- The piece closes the output end of a servo motor, carries its front bearing and bolts the motor to the machine.
- z = 0 is the housing's front face; plus is toward the machine.
- Housing: 64 mm square, bore 55 H7, sealed by a 52 x 1.5 O-ring. Over its front 28 mm the four corners are cut away beyond 19.5 mm from the axis in both x and y, with a 7 mm inner radius, for the heads of the flange bolts.
- Bearing: 35 x 10 mm, from z = -6.5 to 3.5, free to slide. A wave washer in front of it needs 2 mm and pushes with 105 N.
- Lip seal for a 15 mm shaft: 24 x 5 mm, z = 7 to 12, changed from the front.
- Machine: face at z = 13, 70 mm square, pilot 60 j6 x 2.5, four M5 bolts on a 75 mm circle, put in from behind.
- A driven hub up to 42 mm across may reach back to z = 13.
- Four M4 tie screws at x ±15.5, y ±28, heads 7 x 4 mm, must end below z = 13; 1.5 kN each.
- Loads: 232 N across the bearing, 4 N m.
- Hosed down; 2,000 a year.

Bearing seat, spigot and pilot must run true to each other. The seal seat, the O-ring groove and the faces toward housing and machine need turning too, while the outer walls and the ring pocket can stay as cast. A gravity die casting in A356, turned on both sides and drilled, suits that at 2,000 a year. Outer walls have 2° of draft.

The bearing seat opens to the rear and ends at z = 5.5, which leaves the washer its 2 mm. A 20 mm opening behind the seal forms a stop 1.5 mm thick between the two. In front, a 44 mm recess goes down to z = 12 and clears the hub by 1 mm.

A ring pocket between bearing boss and spigot avoids a thick lump in the casting. It leaves 3 mm round the bearing at its floor and 1.9 mm under the O-ring groove.

The tie-screw heads bear 4.5 mm below the flange face. Their 7.5 mm pockets cut 1.75 mm into the pilot's edge at four places; I accept that, as the rest of the rim still centres the motor.

The model, in build123d:

```python
"""Front shield."""

from math import cos, radians, sin, tan
from build123d import *

def polar(r, angle):
    return r * cos(radians(angle)), r * sin(radians(angle))


def four(x, y):
    return [(x, y), (-x, y), (-x, -y), (x, -y)]


def lean(height, angle):
    return height * tan(radians(angle))


BODY = 64
LEAD_IN = 0.5
CAST_DRAFT, CAST_R = 2, 1.5
CORE_DRAFT = 3
CLEAR = {3: 3.4, 4: 4.5}
BLOCK_L = 42
HOUSING_L = 143
RIBS = [(6, 10, 2), (13, 17.5, 4), (19.5, 23, 4.5)]  # grooves in the housing's sides: from, to, depth; the corner reliefs start where the last one does
RELIEF_R = 7
FRONT_BORE = 55
SPIGOT_PLAY = 0.01
FRONT_SPIGOT_L = 7
CORD_ROOM = 1.15
GROOVE_W = 2
GROOVE_FROM = 2
TIES = four(15.5, 28)
TIE_SINK_D = 7.5
TIE_SINK = 4.5
FLANGE, FLANGE_T, FLANGE_CUT = 70, 8, 9.5
NECK_L, NECK_R = 5, 1
BOLT_CIRCLE, BOLT_HOLE = 75, 5.5
SPOT_D, SPOT_DEPTH = 9, 0.3
PILOT_D, PILOT_L = 60, 2.5  # j6
RECESS_D, RECESS_SINK = 44, 1  # room for the driven hub; its floor and the seal lie this far behind the flange face
SEAL_D = 24
SEAL_W = 5
SEAL_STOP_D = 20
SHIELD_WELL_D, SHIELD_WELL_W, SHIELD_WELL_FLOOR = 44.5, 3.5, 5  # ring pocket between bearing boss and spigot
WAVE_ROOM = 2
BOLT_XY = polar(BOLT_CIRCLE / 2, 45)[0]
BOLTS = four(BOLT_XY, BOLT_XY)
RELIEF_FROM = RIBS[-1][0]
SHIELD_AT = BLOCK_L + HOUSING_L
SHIELD_L = NECK_L + FLANGE_T
FLANGE_AT = SHIELD_AT + SHIELD_L
SEAL_AT = FLANGE_AT - RECESS_SINK
FRONT_BEARING, FRONT_BEARING_AT = (17, 35, 10, 22.8), SHIELD_AT - 6.5  # 6003, floating
FRONT_SEAT_FLOOR = FRONT_BEARING_AT + FRONT_BEARING[2] + WAVE_ROOM - SHIELD_AT


def octagon(size, cut, z=0, r=0):
    """A square with cut corners."""
    with BuildSketch(Plane.XY.offset(z)) as sketch:
        Rectangle(size, size)
        chamfer(sketch.vertices(), cut)
        if r:
            fillet(sketch.vertices(), r)
    return sketch.sketch


def half_section(*corners):
    """What is revolved about z, from (diameter, z) corners."""
    with BuildSketch(Plane.XZ) as sketch:
        with BuildLine():
            Polyline(*[(d / 2, z) for d, z in corners], close=True)
        make_face()
    return sketch.sketch


def reliefs():
    """Room for the heads of the four flange bolts."""
    size = BODY / 2
    with BuildSketch() as sketch:
        with Locations(*four(RELIEF_FROM + size / 2, RELIEF_FROM + size / 2)):
            RectangleRounded(size, size, RELIEF_R)
    return sketch.sketch


def neck_section():
    with BuildSketch() as sketch:
        Rectangle(BODY, BODY)
        add(reliefs(), mode=Mode.SUBTRACT)
        fillet([v for v in sketch.vertices() if max(abs(v.X), abs(v.Y)) > BODY / 2 - NECK_R], NECK_R)
    return sketch.sketch


def shield_body():
    """Flange and neck as they leave the die."""
    with BuildPart() as body:
        extrude(octagon(FLANGE, FLANGE_CUT, SHIELD_L, NECK_R), -FLANGE_T, taper=CAST_DRAFT)
        extrude(neck_section(), NECK_L)
        draft(body.faces().filter_by(lambda f: 0.1 < f.center().Z < NECK_L - 0.1), Plane.XY, -CAST_DRAFT)
        fillet(body.faces().filter_by(Plane.XY).sort_by(Axis.Z)[1].inner_wires()[0].edges(), NECK_R)
    return body.part


def shield_well():
    depth = SHIELD_WELL_FLOOR + FRONT_SPIGOT_L + 2
    mouth = SHIELD_WELL_W + 2 * lean(depth, CORE_DRAFT)
    with BuildPart() as well:
        revolve(half_section((SHIELD_WELL_D - mouth, SHIELD_WELL_FLOOR - depth), (SHIELD_WELL_D + mouth, SHIELD_WELL_FLOOR - depth),
                             (SHIELD_WELL_D + SHIELD_WELL_W, SHIELD_WELL_FLOOR), (SHIELD_WELL_D - SHIELD_WELL_W, SHIELD_WELL_FLOOR)), Axis.Z)
        fillet(well.faces().sort_by(Axis.Z)[-1].edges(), CAST_R)
    return well.part


def spigot_sizes(bore):
    """The diameters of a spigot and of its O-ring groove."""
    return bore - SPIGOT_PLAY, bore - 2 * CORD_ROOM


def spigot_corners(bore, length):
    """(diameter, z) from the shoulder, past the O-ring groove, to the lead-in."""
    d, groove = spigot_sizes(bore)
    return [(d, 0), (d, GROOVE_FROM), (groove, GROOVE_FROM), (groove, GROOVE_FROM + GROOVE_W),
            (d, GROOVE_FROM + GROOVE_W), (d, length - LEAD_IN), (d - 2 * LEAD_IN, length)]


seat, floor, nose, recess = FRONT_BEARING[1], FRONT_SEAT_FLOOR, SHIELD_L + PILOT_L, SEAL_AT - SHIELD_AT
with BuildPart() as shield:
    add(shield_body())
    revolve(half_section((0, 0), *[(d, -z) for d, z in spigot_corners(FRONT_BORE, FRONT_SPIGOT_L)], (0, -FRONT_SPIGOT_L)), Axis.Z)
    revolve(half_section((0, SHIELD_L), (PILOT_D, SHIELD_L), (PILOT_D, nose - LEAD_IN), (PILOT_D - 2 * LEAD_IN, nose), (0, nose)), Axis.Z)
    # bearing seat H6 from behind, hub recess and seal seat H8 from the front
    revolve(half_section((0, -FRONT_SPIGOT_L), (seat + 2 * LEAD_IN, -FRONT_SPIGOT_L), (seat, LEAD_IN - FRONT_SPIGOT_L), (seat, floor),
                         (SEAL_STOP_D, floor), (SEAL_STOP_D, recess - SEAL_W), (SEAL_D, recess - SEAL_W), (SEAL_D, recess - LEAD_IN),
                         (SEAL_D + 2 * LEAD_IN, recess), (RECESS_D, recess), (RECESS_D, nose - LEAD_IN), (RECESS_D + 2 * LEAD_IN, nose),
                         (0, nose)), Axis.Z, mode=Mode.SUBTRACT)
    add(shield_well(), mode=Mode.SUBTRACT)
    with Locations(-Plane.XY.offset(NECK_L)), Locations(*BOLTS):
        CounterBoreHole(BOLT_HOLE / 2, SPOT_D / 2, SPOT_DEPTH)
    with Locations(Plane.XY.offset(nose)), Locations(*TIES):
        CounterBoreHole(CLEAR[4] / 2, TIE_SINK_D / 2, PILOT_L + TIE_SINK)

result = shield.part
```
